- Ties the two half shells of a yarn hardness tester together at the neck, round the central steel stem.
- Datum: the lower face of the stem's threaded band. The band is M20 x 1 and 7.5 mm high; below it the stem is 17.5 mm across, above it 14 mm.
- The part comes on from below and needs a definite end stop.
- The half shells together form a round spigot of 24.8 mm, from 8 mm to 13.6 mm above the datum, with a shoulder above. They must not be pushed along the stem.
- Keep clear of everything lower than 3 mm below the datum, where small screws need a key.
- Tightened by hand to about 1 N·m, and undone for service.
- Sees hands and lint. 3,000 a year.

A cup on a thread does it: the thread holds the part to the stem and the cup hoops the shells. I turn it from 6061 and anodise it for handling.

The 25 mm cup is 6 mm deep and has 0.1 mm a side round the spigot. Its floor stops 0.5 mm short of the shells, so tightening never pushes on them. The wall round the cup is 2.25 mm.

At the bottom a 1.5 mm lip, bored 17.7 mm to pass the stem, stops under the threaded band. At 1 N·m the thread pulls roughly 1 / (0.2 × 0.02) = 250 N, which is 2.6 MPa of shear in the lip.

Between lip and thread, a 2 mm relief of 20.3 mm lets the tool run out. The outside is 29.5 mm with a 4 mm bevel below, which still leaves 1.5 mm of wall at its thinnest, beside the relief.

CAD program (FreeCAD, mm):

```python
"""Collar, cup upward. Its lower face is at z = 0, so the brief's datum is at z = 1.5, the top of the lip."""

import FreeCAD as App
import Part
from FreeCAD import Vector

EDGE = 0.3  # chamfer on turned edges
BODY_EDGE = 0.5
COLLAR_THREAD = 20
COLLAR_D = 29.5
COLLAR_H = 15
COLLAR_CONE = 4
COLLAR_BORE = 17.7
COLLAR_LIP = 1.5
RELIEF_D = 20.3
RELIEF_W = 2
CUP_D = 25
CUP_H = 6


def turned(*corners):
    """A round piece from the corners of its half section: diameter, height and, if it has one, chamfer."""
    points = [Vector(c[0] / 2, 0, c[1]) for c in corners]
    section = []
    for i, c in enumerate(corners):
        p = points[i]
        if len(c) == 3:
            before = (points[i - 1] - p).normalize()
            after = (points[(i + 1) % len(points)] - p).normalize()
            section += [p + before * c[2], p + after * c[2]]
        else:
            section.append(p)
    face = Part.Face(Part.makePolygon(section + section[:1]))
    return face.revolve(Vector(0, 0, 0), Vector(0, 0, 1), 360)


floor = COLLAR_H - CUP_H

result = turned((COLLAR_BORE, 0), (COLLAR_D, 0, COLLAR_CONE), (COLLAR_D, COLLAR_H, BODY_EDGE), (CUP_D, COLLAR_H, EDGE), (CUP_D, floor), (COLLAR_THREAD, floor),
              (COLLAR_THREAD, COLLAR_LIP + RELIEF_W), (RELIEF_D, COLLAR_LIP + RELIEF_W), (RELIEF_D, COLLAR_LIP), (COLLAR_BORE, COLLAR_LIP))
Part.show(result)
```
